We need the sole of an 8 kg walking robot's foot, ten a year, lefts and rights together. From the foot's middle (x outward, y backward), studs of 14 mm diameter at x = ±43, y = -89 and 95 hang from load-cell bars 12 mm wide, which lie on the sole, are held by M3 screws 31 and 38 mm inward of each stud, and must bend freely over the first 26 mm; the ankle bracket takes M3 screws at x = -28 and 0, y = -14.25 and 57.75, a circuit board M2.5 at x = ±17, y = -68 and -40, and a toe cover M3 at x = -18, 0 and 18, y = -85, plus a 2.9 mm thread-forming screw from below at (37.5, -18). All M3 and M2.5 screws come from above and reach 3.4 to 4 mm into the sole, and a landing puts 235 N on the two front studs.

The studs may touch nothing but their cells, so the outline is a 104 mm wide middle with a 68 mm tongue at each end. That leaves 2 mm beside each stud and frees the bars over their first 26 mm.

I mill it from 4 mm aluminium 6061-T6. The worst section is at the bracket's front screws, 75 mm behind the front studs: 235 x 75 = 17.6 N m on 98 x 4² / 6 = 261 mm³ gives 67 MPa, about a quarter of yield. Four millimetres also gives the screws their full thread without letting them stand out below.

All threads are tapped right through and nothing is countersunk. So the right foot uses the same plate turned over, and ten pieces need one program. The hole at (37.5, -18) is plain, 3.2 mm, because its screw bites into the cover.

The model, in build123d:

```python
"""Foot plate. The left one; the right one is the same plate turned over."""

import math
from build123d import *

ROLL_SERVO_Y = 44
SHIM = 0.5  # in the ankle joint; it puts the bracket's middle 21.75 behind the foot's, not 22
HIP_FORWARD = (ROLL_SERVO_Y - SHIM) / 2
M25 = 2.5
M3 = 3
M3_CLEAR = 3.2
CORNER = 2.5  # inside corners, for a 4 mm cutter
FOOT_BOARD_Y = -54
FOOT_BOARD_HOLES = [(-17, -14), (17, 14), (-17, 14), (17, -14)]
FORK_FEET = [(x, y) for x in (-36, 36) for y in (-14, 14)]
FOOT_W, FOOT_OUT, TOE, HEEL, FOOT_T = 104, 14, -92, 100, 4
CELL_X = 43
CELL_FIX = (31, 38)
CLEAT_Y = (-89, 95)
CLEAT_D = 14
CELL_FREE = 26
BOX_SCREWS = [(x, -85) for x in (-18, 0, 18)]
WING_SCREW = (37.5, -18)


def shifted(points, x, y):
    return [(u + x, v + y) for u, v in points]


def turned(points, angle, x=0, y=0):
    c, s = math.cos(math.radians(angle)), math.sin(math.radians(angle))
    return [(x + u * c - v * s, y + u * s + v * c) for u, v in points]


def both(points):
    """An outline from its half on +x."""
    return points + [(-x, y) for x, y in reversed(points)]


CUT = Mode.SUBTRACT


def shape(points, r=0, mode=Mode.ADD):
    """A polygon with round corners, in the open sketch."""
    with BuildSketch(mode=Mode.PRIVATE) as outline:
        Polygon(*points, align=None)
        if r:
            fillet(outline.vertices(), r)
    add(outline.sketch, mode=mode)


def discs(points, d, mode=Mode.ADD):
    with Locations(*points):
        Circle(d / 2, mode=mode)


def holes(points, d):
    discs(points, d, CUT)


def prism(sketch, z0, z1, plane=Plane.XY, mode=Mode.ADD):
    extrude(plane.offset(z0) * sketch.sketch, amount=z1 - z0, dir=plane.z_dir, mode=mode)


def sketch():
    return BuildSketch(mode=Mode.PRIVATE)


CELLS = [Pos(x, y) * Rot(0, 0, 0 if y < 0 else 180) for y in CLEAT_Y for x in (-CELL_X, CELL_X)]
CELL_HOLES = [tuple((cell * Pos(0, y)).position)[:2] for cell in CELLS for y in CELL_FIX]

half, tongue = FOOT_W / 2, CELL_X - CLEAT_D / 2 - 2
with BuildPart() as part:
    with sketch() as plate:
        shape(both([(tongue, TOE), (tongue, CLEAT_Y[0] + CELL_FREE), (half, CLEAT_Y[0] + CELL_FREE), (half, CLEAT_Y[1] - CELL_FREE), (tongue, CLEAT_Y[1] - CELL_FREE), (tongue, HEEL)]), CORNER)
        holes(CELL_HOLES + BOX_SCREWS + turned(FORK_FEET, 90, -FOOT_OUT, HIP_FORWARD), M3)
        holes(shifted(FOOT_BOARD_HOLES, 0, FOOT_BOARD_Y), M25)
        holes([WING_SCREW], M3_CLEAR)
    prism(plate, 0, FOOT_T)

result = part.part
```
